The electrics of a mobile robot stand in a cabinet on its deck. One cover closes each side and wraps round both corners. Heights are from the deck, lengths from the cabinet's middle.

- The frame has a hoop 12 mm high at the foot and another at the crown, whose top is at 800 mm. Outside they are 896 mm wide and 870 mm long, with 98 mm corner radii. They can be tapped anywhere.
- At the ends the cover stops 287 mm from the centreline, where openings begin.
- A 22 mm stop button sits at mid-length, 672 mm high.
- A fan high on the rear, with a 10,200 mm² opening, draws air through. Let it in low down, and keep fingers out.
- One shape must fit either side.
- It comes off with a hand key; 120 a year.

To fit either side after half a turn, everything is symmetrical about mid-length: the screws, the air slots and the button's hole.

The shell is 2 mm DC01, cut flat by laser with all its openings and then bent round the frame's two corners. The frame backs it at foot and crown, so it needs no ribs. It is fixed to the hoops by ten M5 screws, five to each. Their 6.6 mm holes allow for the errors of a welded frame.

Air enters through two groups of eight slots, 180 × 6 mm, from 83 to 201 mm above the deck, so it rises past the electrics to the fan. Together they open about 17,000 mm², 1.7 times the fan's opening, and 6 mm is too narrow for a finger. The button's hole is 22.5 mm.

The model, in CadQuery:

```python
"""Cabinet shell, for the right side. Heights are from the floor, with the deck at 328 mm; x and y are from the cabinet's middle."""

import cadquery as cq

COVER_HOLE = 6.6  # for an M5 screw into a weldment, whose threads are all tapped after welding, from one jig
WALL_TOP = 325
DECK_T = 3
DECK = WALL_TOP + DECK_T
SHEET_T, CABINET_X, CABINET_Y, CABINET_R, CABINET_TOP, CABINET_GAP = 2, 448, (-113, 757), 98, 1128, 287  # CABINET_Y is from the robot's middle; only the length between its ends counts here
HOOP_T = 12
HOOP_Z = (DECK + HOOP_T / 2, CABINET_TOP - HOOP_T / 2)
SHELL_SIDE_Y = (-250, 0, 250)
SHELL_END_X = 300
BUTTON_HOLE, SIDE_STOP_Z = 22.5, 1000  # 22 mm panel devices


def rounded_block(x1, width, radius):
    """A block from the gap out to x1, with its two outer upright edges rounded."""
    return (
        cq.Workplane("XY", origin=(CABINET_GAP, 0, DECK))
        .box(x1 - CABINET_GAP, width, CABINET_TOP - DECK, centered=(False, True, False))
        .edges("|Z and >X")
        .fillet(radius)
    )


length = CABINET_Y[1] - CABINET_Y[0]
shell = rounded_block(CABINET_X + SHEET_T, length + 2 * SHEET_T, CABINET_R + SHEET_T).cut(
    rounded_block(CABINET_X, length, CABINET_R)
)

side = cq.Workplane("YZ", origin=(CABINET_X, 0, 0))
stop_button = side.center(0, SIDE_STOP_Z).circle(BUTTON_HOLE / 2).extrude(SHEET_T)
air_inlets = (
    cq.Workplane("YZ", origin=(CABINET_X, 0, 470))
    .rarray(300, 16, 2, 8)
    .slot2D(180, 6)
    .extrude(SHEET_T)
)
side_holes = (
    cq.Workplane("YZ", origin=(CABINET_X, 0, 0))
    .pushPoints([(y, z) for z in HOOP_Z for y in SHELL_SIDE_Y])
    .circle(COVER_HOLE / 2)
    .extrude(SHEET_T)
)
end_holes = (  # through both ends
    cq.Workplane("XZ")
    .pushPoints([(SHELL_END_X, z) for z in HOOP_Z])
    .circle(COVER_HOLE / 2)
    .extrude(length / 2 + SHEET_T, both=True)
)

result = shell.cut(stop_button).cut(air_inlets).cut(side_holes).cut(end_holes)
```
